Dust must not get under the window through which a wafer pre-aligner's camera looks up, and the loose plastic window must not rattle. The seal lies in a gap of 0.7 mm between a flat metal mask and the window, which is 101 x 31 mm; measured from the middle of the mask's slit, 88 x 3 mm, six bushes with stems of 4.2 mm pass through the gap in two rows 16 mm apart, at -37, -1.5 and 34 mm lengthwise. The window can rise only until it meets the bushes' collars, the light through the slit must stay free, and 400 seals are needed a year for use at 15 to 35 °C.

This seal has a second job: it is the spring that holds the window up against the collars. A hard sheet of 0.7 mm would leave the window loose as soon as any part came out slightly thin. I take closed-cell foam 1 mm thick, which the gap squeezes by 30%, and closed cells keep dust out.

It is cut flat by laser, which needs no tool.

The outline is 100.4 x 30.4 mm, 0.3 mm inside the window's edge all round. The opening is a slot of 94 x 6 mm. It stands back 3 mm from each end of the slit and 1.5 mm from each side, so the foam's edge stays out of the light.

The six holes are 4.2 mm, the size of the stems, which therefore hold the foam in place without glue. Between slot and holes 2.9 mm of foam remain, and 3.2 mm at the slot's ends, so the ring is closed all round.

The model, in build123d:

```python
"""Window gasket. Closed-cell foam, drawn free. It keeps dust from the lens, and lifts the window against the bushes' collars."""

from build123d import *

OPTIC_X = 53.5
WINDOW_L = 101
WINDOW_W = 31
WINDOW_R = 1.5
WINDOW_SCREW_X, WINDOW_SCREWS = 52, (35.5, 16, 3, 2)  # pitches and counts
LIGHT_SLOT = (94, 6)
FOAM_T, FOAM_SETBACK = 1, 0.3  # free thickness; setback from the window's edge
BUSH_D = 4.2

with BuildPart() as gasket:
    with BuildSketch():
        RectangleRounded(WINDOW_L - 2 * FOAM_SETBACK, WINDOW_W - 2 * FOAM_SETBACK, WINDOW_R)
        SlotOverall(*LIGHT_SLOT, mode=Mode.SUBTRACT)
        with Locations((WINDOW_SCREW_X - OPTIC_X, 0)), GridLocations(*WINDOW_SCREWS):
            Circle(BUSH_D / 2, mode=Mode.SUBTRACT)
    extrude(amount=FOAM_T)

result = gasket.part
```
